Three of these windings, joined in star, make a generator's 25 kW at 800 rpm, with 38 A and about 380 V between lines; 900 are needed a year. They share a core 140 mm long with 72 slots, each with a 2.8 mm mouth and some 200 mm² of room between 133 and 164 mm radius, and 24 rotor poles send 2.9 mWb each through it, with a skew factor of 0.958. Earthed end plates stand 38 mm in front of the core and 48 mm behind it and need 5.5 mm of clearance, and behind the core one end of each winding meets a 12 mm wide star link on a 93 mm radius, 25 mm from the core, and the other a 10 mm² cable lead.

72 slots for 24 poles are three a pole, one for each phase. So a coil spans three slots, and with one coil side in each slot a phase has twelve coils. Ten turns each give 4.44 x 160 Hz x 120 x 0.0029 x 0.958 = 237 V, which leaves some margin over the 220 V a phase needed under load.

Each turn is eight 1.18 mm enamelled wires side by side, 8.75 mm², at 38 / 8.75 = 4.3 A/mm². A single wire of that section would be 3.3 mm thick and wouldn't pass the 2.8 mm mouth.

The coil ends cross from a 159.5 mm radius to 139 mm, so all 36 coils nest. They stand 32 mm out, 6 mm short of the front plate. The eleven jumpers between coils reach almost 38 mm, so they all lie at the rear. The inner tail is laid flat, 4.8 x 2.4 mm, across the star link for brazing.

The model, in CadQuery:

```python
"""Phase winding."""

from math import atan2, cos, degrees, radians, sin, tan
import cadquery as cq

BROKEN = 0.5
CORE_LENGTH = 140
SLOTS, PHASES, COIL_SPAN = 72, 3, 3
SLOT_PITCH, COILS = 360 / SLOTS, SLOTS // 2
TOOTH = 5.6
WEDGE_R = 132.9
SLOT_ROUND_R = 160.3
PAPER = 0.3
CUFF = 6.5
CLOSER_LAP = 6.5
COIL_R = WEDGE_R + PAPER
COIL_STRAIGHT, COIL_GATHER, COIL_OVERHANG = 8, 14, 32  # beyond the core
COIL_END, COIL_END_CORNER = (9.2, 16.6), 4  # section of a coil's end
COIL_OUTER_R, COIL_INNER_R = 159.5, 139
JUMPER_D = 5
JUMPER_OVERHANG, JOINT_OVERHANG, STAR_OVERHANG = 35.2, 36.1, 24
JOINT_REACH = 19
LINK_R = 93
LINK_WIDTH = 12
STAR_LAP = (4.8, 2.4)  # a tail's stripped wires on the link, four wide and two high


def polar(r, angle, z=0):
    return cq.Vector(r * cos(radians(angle)), r * sin(radians(angle)), z)


def slot_half_width(r, inset=0):
    """The teeth have parallel sides, so the slots widen outward."""
    return r * tan(radians(SLOT_PITCH / 2)) - (TOOTH / 2 + inset) / cos(radians(SLOT_PITCH / 2))


def slot_outline(start, inset=0):
    """A round-bottomed slot on +X, from the radius start outward."""
    bottom = slot_half_width(SLOT_ROUND_R, inset) * cos(radians(SLOT_PITCH / 2))
    flank = polar(bottom, 90 + SLOT_PITCH / 2) + cq.Vector(SLOT_ROUND_R, 0, 0)
    neck = slot_half_width(start, inset)
    return (
        cq.Workplane("XY")
        .moveTo(flank.x, flank.y)
        .lineTo(start, neck)
        .lineTo(start, -neck)
        .lineTo(flank.x, -flank.y)
        .threePointArc((SLOT_ROUND_R + bottom, 0), (flank.x, flank.y))
        .close()
    )


def closer(height):
    return (
        slot_outline(WEDGE_R, PAPER).extrude(height)
        .cut(slot_outline(COIL_R, 2 * PAPER).extrude(height))
        .intersect(
            cq.Workplane("XY", origin=(WEDGE_R, 0, 0))
            .box(2 * CLOSER_LAP, 2 * TOOTH, height, centered=(True, True, False))
        )
        .edges("|Z").edges(">>X[1]").fillet(PAPER)
    )


def arch(start, end, crown):
    """The corners of a path that rises along Z from start to the height crown, crosses, and comes down to end."""
    return [start, cq.Vector(start.x, start.y, crown), cq.Vector(end.x, end.y, crown), end]


COIL_FEET = (polar(COIL_OUTER_R, 0, CORE_LENGTH / 2 + COIL_GATHER),
             polar(COIL_INNER_R, COIL_SPAN * SLOT_PITCH, CORE_LENGTH / 2 + COIL_GATHER))
COIL_CHORD = COIL_FEET[0] - COIL_FEET[1]
COIL_SLANT = degrees(atan2(COIL_CHORD.y, COIL_CHORD.x))
COIL_ACROSS = polar(1, COIL_SLANT + 90)


def coil():
    """One coil of the chain winding. Its ends run from the outer tier to the inner, so that all coils nest."""
    straight = CORE_LENGTH / 2 + COIL_STRAIGHT
    crown = CORE_LENGTH / 2 + COIL_OVERHANG - COIL_END[1] / 2
    outline = slot_outline(COIL_R, PAPER).val()
    leg = slot_outline(COIL_R, PAPER).extrude(straight).cut(closer(CORE_LENGTH / 2 + CUFF))
    end = cq.Workplane("XY").rect(*COIL_END).val()
    end = end.fillet2D(COIL_END_CORNER, end.Vertices())
    feet = [end.moved(cq.Plane(foot, COIL_ACROSS, (0, 0, 1)).location) for foot in COIL_FEET]

    path = cq.Wire.makePolygon(arch(*COIL_FEET, crown)).fillet(COIL_END[0])
    loop = cq.Workplane(obj=cq.Solid.sweep(feet[0], [], path))
    for a, foot in zip((0, COIL_SPAN * SLOT_PITCH), feet):
        side = outline.moved(cq.Location((0, 0, straight), (0, 0, 1), a))
        loop = loop.union(cq.Workplane(obj=cq.Solid.makeLoft([side, foot], True)))
        loop = loop.union(leg.rotate((0, 0, 0), (0, 0, 1), a))
    return loop.union(loop.mirror("XY"))


def strands(points):
    """The wires of one turn along a path with rounded corners."""
    path = cq.Wire.makePolygon(points).fillet(JUMPER_D)
    return (
        cq.Workplane(cq.Plane(points[0], normal=points[1] - points[0]))
        .circle(JUMPER_D / 2)
        .sweep(path)
    )


def behind(r, slots, overhang=COIL_GATHER + 2):
    """A point at the winding's rear end, so many slots from its first."""
    return polar(r, slots * SLOT_PITCH, -CORE_LENGTH / 2 - overhang)


def jumper_path():
    return arch(behind(COIL_INNER_R, COIL_SPAN), behind(COIL_OUTER_R, 2 * PHASES), -CORE_LENGTH / 2 - JUMPER_OVERHANG)


TAIL_KNEE = behind(COIL_OUTER_R, 0, JOINT_OVERHANG)
TAIL_WAY = (behind(COIL_INNER_R, -COIL_SPAN, JOINT_OVERHANG) - TAIL_KNEE).normalized()
JOINT = TAIL_KNEE + TAIL_WAY * JOINT_REACH
LINK_EDGES = (LINK_R - LINK_WIDTH / 2, LINK_R + LINK_WIDTH / 2)


def star_tail(start):
    """A winding's inner end on +X: round from the radius start inward, then laid flat across the star link."""
    lap = cq.Workplane("XY", origin=(LINK_R + BROKEN / 2, 0, 0)).box(LINK_WIDTH + BROKEN, *STAR_LAP)
    return (
        cq.Workplane("YZ", origin=(start, 0, 0))
        .circle(JUMPER_D / 2)
        .extrude(LINK_EDGES[1] + BROKEN - start)
        .union(lap)
    )


count, step = COILS // PHASES, 2 * PHASES * SLOT_PITCH
lead_tail = [behind(COIL_OUTER_R, 0), TAIL_KNEE, JOINT]
one_coil, jumper = coil(), strands(jumper_path())

winding = cq.Workplane("XY")
for k in range(count):
    winding = winding.add(one_coil.rotate((0, 0, 0), (0, 0, 1), k * step))
for k in range(count - 1):
    winding = winding.add(jumper.rotate((0, 0, 0), (0, 0, 1), k * step))
winding = winding.add(strands(lead_tail))
winding = winding.add(
    star_tail(COIL_INNER_R)
    .rotate((0, 0, 0), (0, 0, 1), -COIL_SPAN * SLOT_PITCH)
    .translate((0, 0, -CORE_LENGTH / 2 - STAR_OVERHANG))
)

result = winding.combine()
```
